Two aluminium lift plates, 20 mm thick, stand across the roof of a subsea vehicle with their outer faces 150 mm apart, and a gusset on each side must brace them fore and aft. Their side edges rise 695 mm from the inner top edges of the roof's fore-and-aft rails, which are 60 mm wide, and lean inward by 80 mm; the pull, 68 kN at 3 g and up to 15° forward or aft, acts 885 mm above the rails and is shared by both gussets. Foam stands 355 mm ahead of the lift's centre and 110 mm behind it, a foam block 450 mm wide and 525 mm tall fills the room between the gussets from 75 to 350 mm ahead, more foam stands on the starboard rail from 130 mm ahead, 20 mm from the rail's inner edge, a 20 mm cable must pass out between the plates about 410 mm up, two M6 earth lugs need bare metal near foot and head, and the yearly need is 12.

The leaning pull has a level part of 68 × sin 15° = 17.6 kN. At 885 mm that gives each gusset 7.8 kN m to pass into the roof rail, so a long foot matters most.

I use nearly all the room: from 330 mm ahead of the centre to 105 mm behind, 435 mm. The level part then loads the weld's ends with 7.8 × 10⁶ / (435² / 6) = 247 N/mm. The upward part, 68 × cos 15° / 2 = 32.8 kN on each gusset, pulls 112.5 mm behind the foot's middle. If the lift plates' own welds to the rails take none of it, it adds 32 800 / 435 = 75 N/mm and 3.7 kN m, which is another 117 N/mm: about 440 N/mm at the heel when the pull leans forward.

With a square edge, only an outer fillet could take this: the foot's inner face is flush with the rail's side and leaves no corner for a second. The foam on the starboard rail leaves only 8 mm beside the foot, so the outer fillet is 6 mm. Alone it would bear 440 / 4.2 = 105 MPa in its throat, where 5356 filler shears at about 117 MPa. So the foot's lower edge has a 5 mm bevel at 45° on the inner side, for a seam along the rail's edge. The same plate is turned over for the other side of the vehicle, so both faces have the bevel, with 2 mm of edge left between. The outer bevel is filled too, under the fillet. Each seam then carries about 220 N/mm. That is 44 MPa in its 5 mm, without counting the fillet, and 73 MPa if 2 mm at the root stays unfused.

The piece is 12 mm 6061-T6 plate, laser-cut, bevelled along the foot and welded. Above the foot it narrows through wide curves to 150 mm, covering both lift plates' edges and closing them to a box. It is 680 mm tall.

A window 70 × 180 mm, with 30 mm corners, lets the cable out. Two M6 holes are tapped right through for the earth lugs. The metal is left uncoated, so they make contact.

CAD program (FreeCAD, mm):

```python
"""Lift gusset, lying flat: x runs aft from the lift's centre, y up the lift plates' sloping edges from the rail."""

import math

import FreeCAD as App
import Part
from FreeCAD import Vector

EARTH_SCREW = 6
BEAM_W, BEAM_H = 60, 60
ROOF = 1345
FOAM_FLOOR = ROOF + BEAM_H
SPINE_Y = 280
PLATE_T = 12
LIFT_GAP = 150
LIFT_TOP = 2100
CHEEK_W = 340
LIFT_NECK, LIFT_TOE, LIFT_HEEL, LIFT_KNEE = SPINE_Y - BEAM_W / 2, -330, 105, 200  # the gussets that brace the lift plates fore and aft


def outline(points):
    """A face through (u, v) corners; a third number rounds that corner."""
    corners = [Vector(p[0], p[1], 0) for p in points]
    arcs, ends = [], []
    for i, p in enumerate(points):
        corner = corners[i]
        if len(p) < 3:
            arcs.append(None)
            ends.append((corner, corner))
            continue
        radius = p[2]
        back = (corners[i - 1] - corner).normalize()
        ahead = (corners[(i + 1) % len(corners)] - corner).normalize()
        inward = (back + ahead).normalize()
        angle = back.getAngle(ahead) / 2
        reach = radius / math.tan(angle)
        start, end = corner + back * reach, corner + ahead * reach
        middle = corner + inward * (radius / math.sin(angle) - radius)
        arcs.append(Part.Arc(start, middle, end).toShape())
        ends.append((start, end))
    edges = []
    for i, arc in enumerate(arcs):
        if arc:
            edges.append(arc)
        edges.append(Part.LineSegment(ends[i][1], ends[(i + 1) % len(ends)][0]).toShape())
    return Part.Face(Part.Wire(edges))


def oblong(xs, ys, radius):
    return [(xs[0], ys[0], radius), (xs[1], ys[0], radius), (xs[1], ys[1], radius), (xs[0], ys[1], radius)]


LIFT_SLOPE = Vector(0, CHEEK_W / 2 - LIFT_NECK, LIFT_TOP - FOAM_FLOOR)  # the lift plates' starboard edge
GUSSET_TOP = round(LIFT_SLOPE.Length) - 20
GUSSET_EARTH = [Vector(0, y, 0) for y in (LIFT_KNEE / 2, GUSSET_TOP - 50)]  # the frame's earth studs, in bare metal


def make_lift_gusset():
    half, top, toe, bevel = LIFT_GAP / 2, GUSSET_TOP, 20, 5
    up = Vector(0, 0, PLATE_T)
    gusset = outline([(LIFT_TOE, 0), (LIFT_HEEL, 0), (LIFT_HEEL, toe, 10), (half, LIFT_KNEE, 100), (half, top, 10), (-half, top, 10),
                      (-half, LIFT_KNEE, 100), (-half - 55, LIFT_KNEE / 2, 100), (LIFT_TOE, toe, 10)]).extrude(up)
    foot = [e for e in gusset.Edges if abs(e.CenterOfMass.y) < 0.01 and e.BoundBox.XLength > 1]
    gusset = gusset.makeChamfer(bevel, foot)  # for the foot's seams; on both faces, as the plate is turned over for the other side
    window = outline(oblong((-35, 35), (LIFT_KNEE + 60, LIFT_KNEE + 240), 30)).extrude(up)
    # threads are plain at the major diameter
    holes = [Part.makeCylinder(EARTH_SCREW / 2, PLATE_T + 2, at - Vector(0, 0, 1)) for at in GUSSET_EARTH]
    return gusset.cut([window] + holes)


result = make_lift_gusset()
Part.show(result)
```
